The rear end of a telescopic powder lance must open for cleaning. This part is fixed to the outer tube and takes a screwed plug. Distances run forward from the tube's rear end.

1. The tube is carbon, 26 mm outside and 24 inside, and can't be threaded.
2. The inner stages, 23.8 mm across, are drawn out to the rear through this part.
3. The plug has an M27 x 1 thread from -18 to -10.5, a 30 mm flange whose face seats at -20, and an O-ring at -4 that seals in a 24 mm bore.
4. A mounting ring on the tube begins at 80.
5. Pressure 12 bar, 18 at most, with dry powder.
6. 200 a year.

Since the carbon can't take a thread, I bond a turned aluminium sleeve over it. The 26.1 mm socket is 25 mm long. At 18 bar the plug pushes with 1.8 x 452 = 814 N, which is 0.4 MPa in the bond.

Behind the tube the bore goes on at 24 mm, so the stages meet no step on their way out and the plug's O-ring has its seat. The M27 thread lies further back and is wider than the bore, so the stages pass it too. Between the two is a taper, 1 mm on the radius, to lead the O-ring in. It is 3 mm long, from -9.5 to -6.5, so it stands at 18 degrees to the axis, where an O-ring wants 15 to 20. At half that length it would stand at 34 degrees. Its edge at the bore could nick the ring if left sharp, so it is rounded to a radius of 1 mm.

Outside, a plain 30 mm matches the plug's flange. That leaves 1.5 mm outside the thread, with only 6 MPa in it from the plug's push.

CAD program (CadQuery, mm):

```python
"""Lance breech."""

import cadquery as cq

BOND = 0.1  # play of a bonded tube in its socket
LANCE_D = (26, 21, 16, 11)
LANCE_WALL = 1
BREECH_D, BREECH_BACK, BREECH_BORE, BREECH_THREAD, BREECH_THREAD_END = 30, -20, LANCE_D[0] - 2 * LANCE_WALL, 27, -10  # M27 x 1
BREECH_OUTLINE = [(BREECH_THREAD / 2, BREECH_BACK), (BREECH_D / 2, BREECH_BACK), (BREECH_D / 2, 24.5), (14.5, 25), ((LANCE_D[0] + BOND) / 2, 25), ((LANCE_D[0] + BOND) / 2, 0),
                  (BREECH_BORE / 2, 0), (BREECH_BORE / 2, -6.5), (13, -9.5), (13, BREECH_THREAD_END), (BREECH_THREAD / 2, BREECH_THREAD_END)]


def turned(outline):
    """Revolves a closed outline of (radius, length) points."""
    return cq.Workplane("XZ").polyline(outline).close().revolve(360, (0, 0, 0), (0, 1, 0))


def make_lance_breech():
    breech = turned(BREECH_OUTLINE)
    return breech.edges().filter(lambda e: abs(e.Center().z + 6.5) < 0.01).fillet(1)  # the plug's O-ring slides over this edge


result = make_lance_breech()
```
